In a balancing machine this part joins the spindle to a joint shaft and carries a 254 mm angle dial, at up to 1,098 r/min and 67 N m, in metal dust. The spindle's nose is 35 mm across and 36 mm long from its 50 mm shoulder, the datum, with a 10 x 8 x 32 mm key at mid-length standing 3 mm proud; a disc 45 mm across and 7 mm thick, screwed to the nose's end, must press the part against the shoulder. The dial, with a 70 mm bore 20 mm long, seats from the spindle side at 31 mm, and the joint shaft's 90 mm flange seats at 47 mm, with a 47 g6 spigot 2.5 mm long and four M8 screws on a 74.5 mm circle that reach 8 mm in; we need 30 a year.

Three neighbours have to run true to one another within 47 mm of length, so I turn the part from C45 bar and grind its seats.

The 35 mm bore is 37 mm long, 1 mm more than the nose, so the disc presses on the flange and not on the spindle's end. In front of it a 47 mm recess, 10 mm deep, holds the disc (7 mm) and the joint's spigot (2.5 mm) with 0.5 mm between them. The keyway is 3.3 mm deep and opens into this recess, so a broach can pass right through. The key's flank sees 67,000 / 17.5 / (22 x 2.5) = 70 MPa, which C45 bears.

The dial slides on a hub of 69.88 mm and seats against the back of a 126 mm flange. That flange is 16 mm thick. The M8 threads are 9 mm deep, as the screws reach only 8 mm in, and their holes are drilled 12.75 mm deep. The drill's point goes 2 mm further, which leaves 1.2 mm at the dial's seat. A 10 mm thread, drilled 13.75 mm deep, would leave only 0.2 mm, and the drill might break through.

CAD program (OpenSCAD, mm):

```openscad
// Drive flange.

$fn = 192;

PITCH = [[3, 0.5], [4, 0.7], [5, 0.8], [6, 1], [8, 1.25], [10, 1.5], [12, 1.75], [16, 2], [20, 2.5]];
TAP_DRILL = [[3, 2.5], [4, 3.3], [5, 4.2], [6, 5], [8, 6.8], [10, 8.5], [12, 10.2], [16, 14]];
SEAT_D = 35;
NOSE_X = 455;
NOSE_L = 36;
KEY_10 = [10, 8, 32];
KEYWAY_DEEP = 3.3;
DIAL_X = 486;
FLANGE_D = 126;
FLANGE_HUB = 70;
FLANGE_X = 502;
JOINT_SPIGOT = 47;
JOINT_PCD = 74.5;

back = DIAL_X - NOSE_X;
face = FLANGE_X - NOSE_X;
floor_z = NOSE_L + 1;
eps = 0.01;


module circle_of(pcd, count, z = 0, start = 0) {
    for (k = [0 : count - 1])
        rotate([0, 0, start + 360 * k / count])
            translate([pcd / 2, 0, z])
                children();
}

// Drills down from the origin.
module drill(d, depth) {
    translate([0, 0, -depth])
        cylinder(d = d, h = depth + eps);
}

// Blind threads; the tap drill runs three pitches deeper.
module tapped(d, depth) {
    drill(d, depth);
    drill(lookup(d, TAP_DRILL), depth + 3 * lookup(d, PITCH));
}

function corner_at(p) = [p[0] / 2, p[1]];
function toward(a, b, size) = a + size * (b - a) / norm(b - a);

// Revolves a closed profile of [diameter, z] about z; a third size chamfers that corner.
module turned(profile) {
    n = len(profile);
    rotate_extrude()
        polygon([
            for (i = [0 : n - 1])
                let (
                    p = corner_at(profile[i]),
                    before = corner_at(profile[(i + n - 1) % n]),
                    after = corner_at(profile[(i + 1) % n]),
                    size = len(profile[i]) == 3 ? profile[i][2] : 0
                )
                each size > 0 ? [toward(p, before, size), toward(p, after, size)] : [p]
        ]);
}


difference() {
    turned([
        [SEAT_D, 0, 1],
        [FLANGE_HUB - 0.12, 0, 1],
        [FLANGE_HUB - 0.12, back],
        [FLANGE_D, back],
        [FLANGE_D, face, 5],
        [JOINT_SPIGOT, face, 0.5],
        [JOINT_SPIGOT, floor_z],
        [SEAT_D, floor_z]
    ]);

    // Keyway
    translate([0, -KEY_10[0] / 2, -eps])
        cube([SEAT_D / 2 + KEYWAY_DEEP, KEY_10[0], floor_z + 2 * eps]);

    // Joint screws; the drill's point stops 1.2 short of the dial's seat
    circle_of(JOINT_PCD, 4, face, 45)
        tapped(8, 9);
}
```
